This part turns a compass dial north, and its movement past a copper wall of 20.65 mm radius brakes the swing. Taking the dial's centre as datum, it fits a 4.45 mm brass spigot that is spread over it from below, lies flat under a 39.5 mm acrylic dial, and is keyed by a dial pin, 1.45 mm in diameter, 16.5 mm toward south. The rotor may tilt 10 degrees without touching the wall, should settle within 6 seconds, and is used in Europe, where the Earth's field pulls the north end down; it works in a sealed air capsule that sees -20 to 60 °C, and 50,000 are made each year.

Stainless steel 420 can be blanked soft in a compound die, then hardened so that it holds its magnetism. It is painted and magnetised along its length. It is a weak magnet, though: settling is estimated at 16 to 20 s, so the 6 s aim is missed. A stronger magnet strip would fit the same outline.

The strip is 5 mm wide, 1 mm thick and nearly as long as the dial, which brings its ends close to the copper; the tail clears it by 0.8 mm. The north end is pointed and the south end square, so the heavier tail counters the field's dip.

A 4.5 mm hole would leave only 0.25 mm a side in a 5 mm strip, so a 9.5 mm boss surrounds it. The key slot is 1.5 mm wide and 2 mm long, with the length pointing at the centre: it fixes the angle but allows for error in the pin's distance.

The part in FreeCAD (millimetres):

```python
"""Needle. Pointed to the north; the heavier square tail balances the dip of the Earth's field."""

import FreeCAD as App
import Part
from FreeCAD import Vector

DIAL_D = 39.5
ROTOR_HOLE = 4.5
NEEDLE_W, NEEDLE_T, NEEDLE_BOSS, NEEDLE_POINT = 5, 1, 9.5, 3
KEY_SLOT = (2, 1.5)
KEY_Y = 16.5

r, w = DIAL_D / 2, NEEDLE_W / 2
outline = [(0, -r), (w, NEEDLE_POINT - r), (w, r), (-w, r), (-w, NEEDLE_POINT - r)]

points = [Vector(x, y, 0) for x, y in outline]
needle = Part.Face(Part.makePolygon(points + points[:1])).extrude(Vector(0, 0, NEEDLE_T))

# turned so that the seam of the boss lies inside the needle
boss = Part.makeCylinder(NEEDLE_BOSS / 2, NEEDLE_T)
boss.rotate(Vector(0, 0, 0), Vector(0, 0, 1), 90)
needle = needle.fuse(boss).removeSplitter()

upright = [e for e in needle.Edges if e.BoundBox.ZLength > NEEDLE_T / 2]
needle = needle.makeFillet(NEEDLE_T / 2, upright)

hole = Part.makeCylinder(ROTOR_HOLE / 2, NEEDLE_T + 2, Vector(0, 0, -1))

slot_r = KEY_SLOT[1] / 2
y0 = KEY_Y - KEY_SLOT[0] / 2 + slot_r
y1 = KEY_Y + KEY_SLOT[0] / 2 - slot_r
a, b = Vector(slot_r, y0, -1), Vector(slot_r, y1, -1)
c, d = Vector(-slot_r, y1, -1), Vector(-slot_r, y0, -1)
slot_wire = Part.Wire([
    Part.LineSegment(a, b).toShape(),
    Part.Arc(b, Vector(0, y1 + slot_r, -1), c).toShape(),
    Part.LineSegment(c, d).toShape(),
    Part.Arc(d, Vector(0, y0 - slot_r, -1), a).toShape(),
])
slot = Part.Face(slot_wire).extrude(Vector(0, 0, NEEDLE_T + 2))

needle = needle.cut(hole).cut(slot)

result = needle
Part.show(result)
```
